- Leads a torch cable and four motor leads through the hollow drive of a robot's forearm, and shields them from a shaft that spins round it at up to 3750 rpm.
- Datum: the rear face of the bearing that carries its rear end, 35 x 44 x 5 mm.
- The spinning bore is 36 mm.
- Front: a flange on the forearm holds the tube from 214 to 227 mm ahead of the datum.
- Inside: a plastic liner, 32.6 mm across. It is open on two sides, where the torch cable and the motor leads lie against the tube.
- Behind the bearing the tube must turn a plastic cable hub, which reaches to 3.5 mm behind the datum and beyond. It carries only the leads' bending force.
- The tube itself turns ±190° with the forearm.
- 300 a year.

Between a 32.6 mm liner and a 36 mm spinning bore there are 1.7 mm a side for gap, wall and gap. I take a wall of 1 mm: 33 inside and 34.98 outside, which leaves 0.5 mm to the spinning bore. A plastic tube this thin could sag on to it. Stainless steel stays straight and needs no coating that would eat into the gap.

It is turned from tube and ground outside, because the same diameter slides in the bearing, with 0.02 mm of play, and is pressed into the flange at the front. So one end is fixed and the other can move lengthwise.

The tube is 242 mm long. Its last 12 mm are milled away but for two tongues, each 12 mm wide, which reach into the hub and turn it. A 3.6 mm hole in one of them takes a screw that keeps the hub from sliding off. The outer edges are chamfered for pressing in.

Between the tongues the bore's edge is rounded to a radius of 0.5 mm, half of the wall. The outer two leads leave the hub about 1 mm outside the bore and bend over that edge, and the torch cable rubs on it. Left square from the mill, it can cut their insulation.

The part in FreeCAD (millimetres):

```python
"""Cable tube 4. It lies along z, with its front toward +z; the brief's datum is at z = 73."""

import math
import FreeCAD as App
import Part
from FreeCAD import Vector

FIT = 0.04
TAPPING = (3.5, 16, 6.6, 2.9)
CAP_X = 71
TUBE_4 = (35, 33)
TONGUE = (12, 12)
TUBE_EDGE = 0.5  # radius of the bore's rear edge between the tongues
TUBE_FLANGE = (84, 60, 18, 5)
TUBE_LIP = 3
HUB_PIN = (30.5, 64)
ROOT_X = 282
ROOT_T = 14
ROOT_FACE = ROOT_X + ROOT_T + 2


def spin(wire):
    """Revolves a closed profile in the XZ plane about z."""
    return Part.Face(wire).revolve(Vector(0, 0, 0), Vector(0, 0, 1), 360)


TUBE_4_SPAN = (CAP_X - 1, ROOT_FACE + TUBE_FLANGE[3] - TUBE_LIP)
TUBE_4_D = TUBE_4[0] - FIT / 2  # it slides in its bearing


def tube_4_profile():
    r, bore, start, end = TUBE_4_D / 2, TUBE_4[1] / 2, TUBE_4_SPAN[0] - TONGUE[1], TUBE_4_SPAN[1]
    corners = [(bore, start), (r - 0.3, start), (r, start + 1), (r, end - 1), (r - 0.3, end), (bore, end)]
    return Part.makePolygon([Vector(x, 0, z) for x, z in corners + corners[:1]])


def gap_profile():
    bore, end = TUBE_4[1] / 2, TUBE_4_SPAN[0]
    corners = [
        (bore, end + TUBE_EDGE),
        (bore, end + 1),
        (0, end + 1),
        (0, 0),
        (TUBE_4[0], 0),
        (TUBE_4[0], end),
        (bore + TUBE_EDGE, end),
    ]
    points = [Vector(x, 0, z) for x, z in corners]
    inset = TUBE_EDGE * (1 - math.sqrt(0.5))
    edge = Part.Arc(points[-1], Vector(bore + inset, 0, end + inset), points[0])
    return Part.Wire(Part.makePolygon(points).Edges + [edge.toShape()])


tube = spin(tube_4_profile())

# between the tongues; leads and torch cable bear on the bore's edge there, so it is rounded
tongues = Part.makeBox(
    TONGUE[0], 4 * TUBE_4[0], TUBE_4_SPAN[0] + 3,
    Vector(-TONGUE[0] / 2, -2 * TUBE_4[0], -1),
)
gaps = spin(gap_profile()).cut(tongues)
tube = tube.cut(gaps)

pin_hole = Part.makeCylinder((TAPPING[0] + 0.1) / 2, TUBE_4[0], Vector(0, 0, HUB_PIN[1]), Vector(0, 1, 0))
result = tube.cut(pin_hole).removeSplitter()
Part.show(result)
```
